- Fifteen cables and air tubes pass down through a robot's shoulder. This part keeps them off the fast shaft round them.
- Datum: the floor of the fixed flange's socket, measured downward on the joint's axis. The socket is 25.1 mm wide and 5 deep.
- The spinning bore is 29 mm wide, from 40.5 to 126 mm below the datum, at up to 5,590 rpm.
- At the lower end, a plastic bush turns with the arm. Its 25.4 mm socket starts 133 mm down and ends 141 mm down.
- The lines are 1.6 to 6 mm thick, 186 mm² in all. They twist by ±225 degrees and must not be cut.
- No drive torque reaches this part; it only takes the lines' light side pressure.
- 5 to 40 °C, some grease. 200 a year.

Space for the lines matters most, so the wall should be thin yet stiff. I use 25 x 0.5 mm tube in 304 stainless, which needs no coating where the lines rub.

The 24 mm bore has 452 mm² of area, so the lines fill 186 / 452 = 41% and can still move as they twist. Outside, 2 mm remains to the spinning bore.

The tube is sawn to 140 mm. Its top is bonded into the flange's socket, with 0.05 mm all round for adhesive. The bottom enters the bush by 7 mm and stops 1 mm above its floor, so it can't push against the turning part.

Both ends are chamfered inside by 0.25 mm, half the wall, to remove the saw's sharp edge.

The part in build123d (millimetres):

```python
"""J1 cable pipe."""

import math
from build123d import *

J1_PIPE = (25, 140)
PIPE_WALL = 0.5


def chamfered(points):
    """A half section of (radius, height) corners; a third number breaks that corner."""
    out = []
    for k, (r, z, *size) in enumerate(points):
        if not size:
            out.append((r, z))
            continue
        for other in (points[k - 1], points[(k + 1) % len(points)]):
            run = math.hypot(other[0] - r, other[1] - z)
            out.append((r + (other[0] - r) * size[0] / run, z + (other[1] - z) * size[0] / run))
    return out


def half_section(points):
    with BuildSketch(Plane.XZ) as section:
        with BuildLine():
            Polyline(*chamfered(points), close=True)
        make_face()
    return section.sketch


def pipe_bore(pipe):
    return pipe[0] - 2 * PIPE_WALL


def pipe_section(pipe):
    bore, r, length = pipe_bore(pipe) / 2, pipe[0] / 2, pipe[1]
    return [(bore, -length, PIPE_WALL / 2), (r, -length), (r, 0), (bore, 0, PIPE_WALL / 2)]


section = pipe_section(J1_PIPE)

with BuildPart() as piece:
    revolve(half_section(section), Axis.Z)

result = piece.part
```
